- Foot of a floor-standing robot arm of 1.35 t; the arm turns on it. 200 a year.
- Datum: turning axis at floor level; x forward, y left, z up.
- Reducer carrier: 360 across, face at z 185, eighteen M16 threads on 300, the first at 5° from x toward y. A 12 mm dowel at 15° on the same circle clocks it. Its case turns above: 430 across from z 193, 484 from z 236. Grease drains from an 8 mm hole at radius 110, at 235°.
- Zero mark: a key sets the arm to the foot by a slot in each. The foot's is 12 wide and 14 deep, from x 279 outward.
- Fourteen leads rise through the middle, inside a 140 flange that hangs under the carrier.
- Socket plate behind, 300 × 160, centre z 122. Lid on the right, 256 × 96, centre x 25, z 108, over a dry battery room.
- Turning stop: a slider 45.6 wide and 43.6 deep runs across at x −289, under a guide at z 226. With its tubes it needs 532 of length, and pushes either end with 99 kN.
- Emergency stop: 25 kN m of tilt.
- Pedestal top: 900 × 700.

The shape is a hollow box with a deck, a well and a shut side room, so it is a cored sand casting. Ductile iron takes the stop's blow. Machined faces carry 3 mm of stock.

The foot is 705 × 596 and stands on four pads about 192 across, so only these are milled for the floor. Eight M20 hold it. The worst tilt is sideways, where the four on the lifting side share it: 25 kN m / (4 × 0.53 m) = 12 kN each.

The carrier sits in a 360 seat on a deck 35 thick, screwed from below, with a 150 hole for the leads. The well is 476 across at its top, where it clears the turning case by 23, and the top at z 230 stays 6 under its flange. The well's floor lies at z 191, only 2 under the turning case, and a sand casting can be out by as much, so left as cast it might rub. This floor therefore carries 3 mm of stock too, and is turned to z 191 out to 440 across, 5 beyond the case all round. Outside that it stays as cast, at z 194. A hole from the carrier's face meets a radial bore with a plug, which drains the grease outside.

The stop's channel is 46 wide and 44 deep. About 27 mm of iron stands beyond each end. The wall in front of the channel is only 8 thick there, so the floor and the rear side are counted alone: 99 kN over 27 × (46 + 44) mm² is 41 MPa in shear, and ductile iron yields at about 140.

The part in CadQuery (millimetres):

```python
"""Base."""

import math
import cadquery as cq

PITCH = {3: 0.5, 4: 0.7, 5: 0.8, 6: 1, 8: 1.25, 10: 1.5, 12: 1.75, 16: 2}
CLEAR = {3: 3.4, 4: 4.5, 5: 5.5, 6: 6.6, 8: 9, 10: 11, 12: 13.5, 16: 17.5, 20: 22}
SINK = {3: 6.5, 4: 8, 5: 10, 6: 11, 8: 15, 10: 18, 12: 20, 16: 26, 20: 40}
STOCK, REAMING = 3, 0.3  # on the machined faces of castings; left for a reamer
LEAD_IN = 1
PLUG_SIZE, PLUG_PITCH, PLUG_LENGTH = 16, 1.5, 10
DOWEL = {8: 20, 12: 30}  # stepped diamond pins, shank's diameter and whole length; one clocks each bolted joint of the axes, and leaves the centring to its pilot
ZERO_SLOT = (28, 12, 4.5)
ZERO_DEPTH = 14
J1_ZERO = (293, 300)
J1_CARRIER, J1_PILOT = 360, 430
J1_CARRIER_BOLTS, J1_CARRIER_DOWEL = (18, 300, 15), (1, 300, 15)  # count, pitch circle, start
PLATE_FRONT, PLATE_REAR, PLATE_HALF, PLATE_TOP, PAD_R, PAD_HIGH = 352, -353, 298, 45, 100, 10
BASE_TOP, CONE_FOOT, CONE_TOP = 230, 303, 272
BOX_HALF, WALL_X, WALL_HALF = 205, -255, 292
SIDE_BOX_FROM, SIDE_BOX_TO, SIDE_BOX_TOP = -125, 183, 172
J1_SEAT, BASE_DECK, BASE_HOLE, WELL_R, BASE_WALL = 185, 150, 150, 238, 22
FLOOR_HOLES = [(x, side * y) for x, y in ((300, 180), (228, 254), (-228, 238), (-186, 272)) for side in (1, -1)]
FLOOR_DOWELS = [(277, 230), (277, -230)]
REAR_WINDOW, REAR_WINDOW_Z = (240, 100), 122
SIDE_WINDOW, SIDE_WINDOW_X, SIDE_WINDOW_Z = (200, 64), 25, 108
BATTERY_BACK, GLAND_X, BOARD_X = -246, -40, 48
REAR_SCREWS = [(x, y) for x in (-135, 0, 135) for y in (-65, 65)]
SIDE_SCREWS = [(x, y) for x in (-116, 0, 116) for y in (-40, 40)]
TRACK_X, TRACK_WIDE, TRACK_DEEP, TRACK_FLOOR = -289, 46, 44, 10  # the channel of the first axis' stop
GUIDE_SUNK = 4
GUIDE_SCREWS, TRACK_LID_SCREWS = [(-37, y) for y in (-90, -30, 30, 90)], [(-37, y) for y in (170, 265)]
SLIDER_LENGTH = 150
SLIDER_TRAVEL = 51
CRUSH_TUBE = (32, 25, 148)
CRUSH_SEAT = 8
DRAIN_ANGLE = 235
DRAIN_R = 110
DRAIN_Z = 168
DRAIN_D = 8
DRAIN_PAD = 287
EARTH = (-67.5, 65)
BOARD_SCREWS = [(x, y) for x in (-50, 50) for y in (-23, 23)]
AXES = {"+X": (1, 0, 0), "-X": (-1, 0, 0), "+Y": (0, 1, 0), "-Y": (0, -1, 0), "+Z": (0, 0, 1), "-Z": (0, 0, -1)}


def facing(way, x=0, y=0, z=0):
    """The face at that point which looks that way."""
    return cq.Plane((x, y, z), (0, 1, 0) if "X" in way else (1, 0, 0), AXES[way])


def polar(r, angle):
    return r * math.cos(math.radians(angle)), r * math.sin(math.radians(angle))


def ring(count, pcd, start):
    return [polar(pcd / 2, start + 360 * k / count) for k in range(count)]


def corners(points):
    """A closed outline as (start, middle or None, end) for each corner; a third number rounds it."""
    out = []
    for before, here, after in zip([points[-1], *points[:-1]], points, [*points[1:], points[0]]):
        at = cq.Vector(*here[:2])
        if len(here) < 3:
            out.append((at, None, at))
            continue
        size = here[2]
        a, b = ((cq.Vector(*p[:2]) - at).normalized() for p in (before, after))
        half = a.getAngle(b) / 2
        leg = size / math.tan(half)
        middle = at + (a + b).normalized() * (size * (1 / math.sin(half) - 1))
        out.append((at + a * leg, middle, at + b * leg))
    return out


def outline(face, points, offset=0):
    """Such an outline, drawn on a face or at an offset from it."""
    turns = corners(points)
    path = cq.Workplane(face).workplane(offset=offset).moveTo(turns[0][2].x, turns[0][2].y)
    for start, middle, end in [*turns[1:], turns[0]]:
        path = path.lineTo(start.x, start.y)
        if middle is not None:
            path = path.threePointArc(middle, end)
    return path.close()


def oblong(long, wide, r):
    return [(x * long / 2, y * wide / 2, r) for x, y in ((1, 1), (-1, 1), (-1, -1), (1, -1))]


def turned(profile, at=facing("+Z")):
    """Revolves (radius, height) about the normal of a face."""
    return outline(cq.Plane(at.origin, at.xDir, at.yDir * -1), profile).revolve(360, (0, 0, 0), (0, 1, 0))


def side_slab(points, y0, y1):
    """An outline in (x, z), from y0 to y1."""
    return outline(facing("-Y", y=y0), points).extrude(y0 - y1)


def plan_slab(points, z0, z1, taper=0):
    """An outline in (x, y), from z0 to z1."""
    return outline(facing("+Z", z=z0), points).extrude(z1 - z0, taper=taper)


def block(x0, x1, y0, y1, z0, z1):
    return cq.Workplane("XY", origin=(x0, y0, z0)).box(x1 - x0, y1 - y0, z1 - z0, centered=False)


def boss(face, r, depth, draft=3):
    """A drafted boss whose top is the face."""
    return turned([(0, 0), (r, 0, 2), (r + depth * math.tan(math.radians(draft)), -depth), (0, -depth)], face)


def skim(face, d, above=2 * STOCK):
    """The stock on a round face."""
    return cq.Workplane(face).circle(d / 2).extrude(above)


def seat(face, d, depth, lead=LEAD_IN):
    """A bore with its lead-in."""
    return turned([(0, 0), (d / 2 + lead, 0), (d / 2, -lead), (d / 2, -depth), (0, -depth)], face)


def holes(face, points, d, depth, above=0):
    return cq.Workplane(face).workplane(offset=above).pushPoints(points).circle(d / 2).extrude(-(depth + above))


def drill_depth(size, depth, pitch=None):
    """How deep the full diameter goes under a thread."""
    return depth + 3 * (pitch or PITCH[size])


def tapped(face, points, size, depth, pitch=None, drilled=None):
    """Blind threads, in holes of the tap drill."""
    drill = holes(face, points, size - (pitch or PITCH[size]), drilled or drill_depth(size, depth, pitch))
    return drill.union(holes(face, points, size, depth))


def pin_depth(d):
    return DOWEL[d] / 2 + 2


def pin_floor(d):
    return pin_depth(d) + 1


def pin_holes(face, points, d):
    """Reamed, in holes of the drill that goes before."""
    return holes(face, points, d - REAMING, pin_floor(d)).union(holes(face, points, d, pin_depth(d)))


J1_OUTPUT = facing("+Z", z=J1_SEAT)
J1_FLOOR = facing("+Z", z=J1_SEAT + 6)
BASE_UNDER = facing("-Z", z=BASE_DECK)
REAR_FACE = facing("-X", x=PLATE_REAR, z=REAR_WINDOW_Z)
SIDE_FACE = facing("-Y", SIDE_WINDOW_X, -PLATE_HALF, SIDE_WINDOW_Z)
GLAND_FACE = facing("-Y", GLAND_X, BATTERY_BACK + 2, SIDE_WINDOW_Z)
BOARD_FACE = facing("-Y", BOARD_X, BATTERY_BACK + 2, SIDE_WINDOW_Z)
GUIDE_Z, GUIDE_PAD_X = BASE_TOP - GUIDE_SUNK, WALL_X + 1
GUIDE_FACE = facing("+Z", x=TRACK_X, z=GUIDE_Z)
TRACK_HALF = SLIDER_TRAVEL + SLIDER_LENGTH / 2 + CRUSH_TUBE[2] - CRUSH_SEAT
TRACK, TRACK_LID_HOLES = (TRACK_WIDE, 2 * TRACK_HALF, 8.5), [(x, side * y) for side in (1, -1) for x, y in TRACK_LID_SCREWS]
MARK_Z = BASE_TOP - 8
BASE_MARK = facing("+Z", J1_ZERO[0], 0, MARK_Z)
DRAIN = polar(DRAIN_R, DRAIN_ANGLE)
BASE_PLUG = cq.Plane((*polar(DRAIN_PAD, DRAIN_ANGLE), DRAIN_Z), (0, 0, -1), (*polar(1, DRAIN_ANGLE), 0))
PAD_CENTRES = [(x, side * (PLATE_HALF - PAD_R)) for x in (PLATE_FRONT - PAD_R, PLATE_REAR + PAD_R + 20) for side in (1, -1)]
REAR_PAD, SIDE_PAD = (300, 160), (256, 96)


def both_sides(half):
    """An outline from its left half."""
    return [*half, *[(p[0], -p[1], *p[2:]) for p in half[::-1]]]


def base_outside():
    plate = both_sides([(PLATE_FRONT, PLATE_HALF, PAD_R), (PLATE_REAR + 2, PLATE_HALF, 12)])
    base = plan_slab(plate, PLATE_TOP, PAD_HIGH, 1.5)
    for x, y in PAD_CENTRES:
        base = base.union(boss(facing("-Z", x, y, -STOCK), PAD_R - 4, PAD_HIGH + STOCK + 2))
    base = base.union(turned([
        (0, PLATE_TOP - 5), (CONE_FOOT + 9, PLATE_TOP - 5), (CONE_FOOT + 9, PLATE_TOP), (CONE_FOOT, PLATE_TOP + 4), (CONE_FOOT - 4, PLATE_TOP + 16),
        (CONE_TOP + 7, BASE_TOP - 42, 90), (CONE_TOP - 8, BASE_TOP, 8), (0, BASE_TOP)]))
    for side in (1, -1):
        flank = [(side * y, z) for y, z in ((PLATE_HALF - 0.5, 25), (PLATE_HALF, PLATE_TOP), (PLATE_HALF - 2, 90), (330, 90), (330, 25))]
        base = base.cut(outline(facing("+X"), flank).extrude(150, both=True))
    box = both_sides([(-100, BOX_HALF), (WALL_X, BOX_HALF, 14), (WALL_X, WALL_HALF + 4, 10), (PLATE_REAR + 2, WALL_HALF + 4, 10)])
    base = base.union(plan_slab(box, PLATE_TOP, BASE_TOP, 1))
    side_box = [(SIDE_BOX_FROM, -100), (SIDE_BOX_FROM, 2 - PLATE_HALF, 10), (SIDE_BOX_TO, 2 - PLATE_HALF, 10), (SIDE_BOX_TO, -100)]
    base = base.union(plan_slab(side_box, PLATE_TOP, SIDE_BOX_TOP, 1))
    for face, size in ((REAR_FACE, REAR_PAD), (SIDE_FACE, SIDE_PAD)):  # pads for the lids
        base = base.union(outline(face, oblong(*size, 10), STOCK).extrude(-16))
    base = base.union(block(PLATE_REAR - STOCK, PLATE_REAR + 10, -40, 40, PLATE_TOP - 4, PLATE_TOP + 10))  # gate pad
    base = base.union(plan_slab([(240, -14), (288, -14, 3), (288, 14, 3), (240, 14)], 150, MARK_Z, 2))  # lug of the zero mark
    base = base.union(plan_slab([(44, 240), (44, 288, 3), (12, 288, 3), (12, 240)], 120, 13, 2))
    drain_pad = plan_slab([(264, -18), (DRAIN_PAD + 0.6, -18, 3), (DRAIN_PAD + 0.6, 18, 3), (264, 18)], 120, DRAIN_Z + 18, 1)
    base = base.union(drain_pad.rotate((0, 0, 0), (0, 0, 1), DRAIN_ANGLE))  # for the drain's plug
    channel = outline(GUIDE_FACE, oblong(TRACK[0] - 2 * STOCK, TRACK[1] - 2 * STOCK, 10), GUIDE_SUNK)
    return base.cut(channel.extrude(STOCK - TRACK_DEEP - GUIDE_SUNK, taper=2))


def base_rooms():
    """The hollow under the deck with the reducer's well and the rear window, and the shut room of the cells."""
    half, wing, back, under = BOX_HALF - BASE_WALL, WALL_HALF - BASE_WALL, PLATE_REAR + BASE_WALL, GUIDE_Z - TRACK_DEEP - TRACK_FLOOR
    room = (
        plan_slab(both_sides([(-150, half), (WALL_X - BASE_WALL, half, 20), (WALL_X - BASE_WALL, wing, 12), (back, wing, 12)]), 30, BASE_TOP - 44)
        .cut(side_slab([(PLATE_REAR, under), (WALL_X + 6, under, 10), (WALL_X + 14, BASE_TOP), (PLATE_REAR, BASE_TOP)], -WALL_HALF, WALL_HALF))  # metal under the stop's channel
        .cut(turned([(0, BASE_DECK), (WELL_R + BASE_WALL, BASE_DECK, 12), (WELL_R + BASE_WALL, BASE_TOP), (0, BASE_TOP)]))
        .union(turned([
            (0, -40), (268, -40), (272, PLATE_TOP), (WELL_R + 20, BASE_DECK, 25), (BASE_HOLE / 2, BASE_DECK), (BASE_HOLE / 2, J1_SEAT + STOCK), (J1_CARRIER / 2 - STOCK, J1_SEAT + STOCK),
            (J1_CARRIER / 2 - STOCK, J1_SEAT + 6 + STOCK), (WELL_R - 2, J1_SEAT + 6 + STOCK, 12), (WELL_R, BASE_TOP), (WELL_R - 2, BASE_TOP + 30), (0, BASE_TOP + 30)]))
        .union(outline(REAR_FACE, oblong(*REAR_WINDOW, 15), 40).extrude(-75))
        .cut(block(SIDE_BOX_FROM - 10, SIDE_BOX_TO, -PLATE_HALF, BATTERY_BACK + 14, PLATE_TOP + 10, BASE_DECK + 5))
    )
    cell_room = [(x, z, 12) for x, z in ((SIDE_BOX_FROM + BASE_WALL, 70), (SIDE_BOX_TO - BASE_WALL, 70), (SIDE_BOX_TO - BASE_WALL, 146), (SIDE_BOX_FROM + BASE_WALL, 146))]
    cells = (
        outline(SIDE_FACE, oblong(*SIDE_WINDOW, 12), 40).extrude(-75)
        .union(side_slab(cell_room, -PLATE_HALF + BASE_WALL + 2, BATTERY_BACK))
    )
    return room, cells


room, cells = base_rooms()
floor = facing("+Z", z=PLATE_TOP)

base = (
    base_outside()
    .cut(room)
    .cut(cells)
    .cut(block(-400, 400, -400, 400, -10, 0))
    .cut(block(PLATE_REAR - 10, PLATE_REAR, -200, 200, 0, BASE_TOP))
    .cut(block(-200, 200, -PLATE_HALF - 10, -PLATE_HALF, 0, BASE_TOP))
    .cut(block(PLATE_REAR - 10, GUIDE_PAD_X, -PLATE_HALF, PLATE_HALF, GUIDE_Z, BASE_TOP + 1))
    .cut(outline(GUIDE_FACE, oblong(*TRACK)).extrude(-TRACK_DEEP))
    .cut(outline(BASE_MARK, oblong(*ZERO_SLOT)).extrude(-ZERO_DEPTH))
    .cut(skim(J1_FLOOR, J1_PILOT + 10))  # the reducer's case turns 2 above this floor
    .cut(seat(J1_FLOOR, J1_CARRIER, 6))
    .cut(holes(BASE_UNDER, ring(*J1_CARRIER_BOLTS), CLEAR[16], J1_SEAT - BASE_DECK))
    .cut(holes(BASE_UNDER, ring(*J1_CARRIER_BOLTS), SINK[16], 2))
    .cut(pin_holes(J1_OUTPUT, ring(*J1_CARRIER_DOWEL), 12))
    .cut(holes(J1_OUTPUT, [DRAIN], DRAIN_D, J1_SEAT - DRAIN_Z))
    .cut(tapped(BASE_PLUG, [(0, 0)], PLUG_SIZE, PLUG_LENGTH + 3, PLUG_PITCH, DRAIN_PAD + 6 - DRAIN_R))
    .cut(holes(floor, FLOOR_HOLES, CLEAR[20], PLATE_TOP))
    .cut(holes(floor, FLOOR_HOLES, SINK[20], 2, above=8))
    .cut(holes(floor, FLOOR_DOWELS, 20, PLATE_TOP))
    .cut(tapped(REAR_FACE, REAR_SCREWS, 6, 14))
    .cut(tapped(REAR_FACE, [EARTH], 8, 14))
    .cut(tapped(SIDE_FACE, SIDE_SCREWS, 6, 13))
    .cut(holes(BOARD_FACE, BOARD_SCREWS, SINK[6], 0, above=STOCK))
    .cut(tapped(BOARD_FACE, BOARD_SCREWS, 3, 7))
    .cut(skim(GLAND_FACE, 22))
    .cut(holes(GLAND_FACE, [(0, 0)], 12, 14))
    .cut(tapped(GUIDE_FACE, GUIDE_SCREWS, 12, 24))
    .cut(tapped(GUIDE_FACE, TRACK_LID_HOLES, 6, 14))
)

result = base
```
